A dispenser's table stands on corner pillars above the deck, and its sheet walls are screwed to them. This pillar serves two diagonally opposite corners, turned half round.

Datum: the pillar's upright axis at the deck's top face, seen in the front left corner. Front is -y, left is -x.

- Deck: a 4.5 mm hole on the axis, reached from below.
- Table: underside at z = 103, with a countersunk M4 hole on the axis.
- Front wall: inner face at y = -10, with 3.4 mm holes at x = -5, z = 98 and x = 5, z = 4.5.
- Side wall: inner face at x = -10, with 3.4 mm holes at y = 5, z = 98 and z = 4.5. Only one of the two corners uses these.
- Load: under 100 N, up or down.
- Indoor use, with possible splashes.
- 80 a year.

The load hardly matters: 100 N on a 20 x 20 mm bar is 0.25 MPa. What sets the section is room for six threads that must not run into each other.

With the walls 10 mm from the axis, a 20 mm square bar touches both. It is cut 103 mm long to carry the table. Each end has an M4 thread on the axis, 11.5 mm deep. The wall screws sit at almost the same heights, so they have to pass beside those threads. At 5 mm off the axis an M3 hole leaves 1.5 mm of metal to the M4. The front and side holes also miss each other, since both stop short of the middle.

I drill the side threads in every piece, although one corner leaves them empty; one pattern then does for both places. The bar is 6061, sawn to length, drilled and tapped in a jig, then tumbled.

The part in FreeCAD (millimetres):

```python
"""Left pillar."""

import FreeCAD as App
import Part
from FreeCAD import Vector

UP = Vector(0, 0, 1)
DOWN = Vector(0, 0, -1)
RIGHT = Vector(1, 0, 0)
FRONT = Vector(0, -1, 0)
PITCH = {3: 0.5, 4: 0.7}
PILLAR = 20
PILLAR_H = 103
FACE_SCREWS, SIDE_SCREWS = [(5, 98), (-5, 4.5)], [(5, 98), (5, 4.5)]  # off the pillar's middle, height


def drill(shape, places, d, depth):
    """Blind holes, each place a point and the direction out of the face."""
    return shape.cut([Part.makeCylinder(d / 2, depth, point, way * -1) for point, way in places])


def core(m):
    return round((m - PITCH[m]) * 20) / 20


def tap(shape, places, m, depth):
    """A blind thread over its deeper core hole."""
    shape = drill(shape, places, m, depth)
    return drill(shape, places, core(m), depth + 3 * PITCH[m])


def make_right_pillar():  # front right and rear left
    p = Part.makeBox(PILLAR, PILLAR, PILLAR_H, Vector(-PILLAR / 2, -PILLAR / 2, 0))
    p = tap(p, [(Vector(0, 0, PILLAR_H), UP), (Vector(0, 0, 0), DOWN)], 4, 11.5)
    screws = [(Vector(x, -PILLAR / 2, z), FRONT) for x, z in FACE_SCREWS]
    screws += [(Vector(PILLAR / 2, y, z), RIGHT) for y, z in SIDE_SCREWS]
    return tap(p, screws, 3, 7.5)


result = make_right_pillar().mirror(Vector(0, 0, 0), RIGHT)
Part.show(result)
```
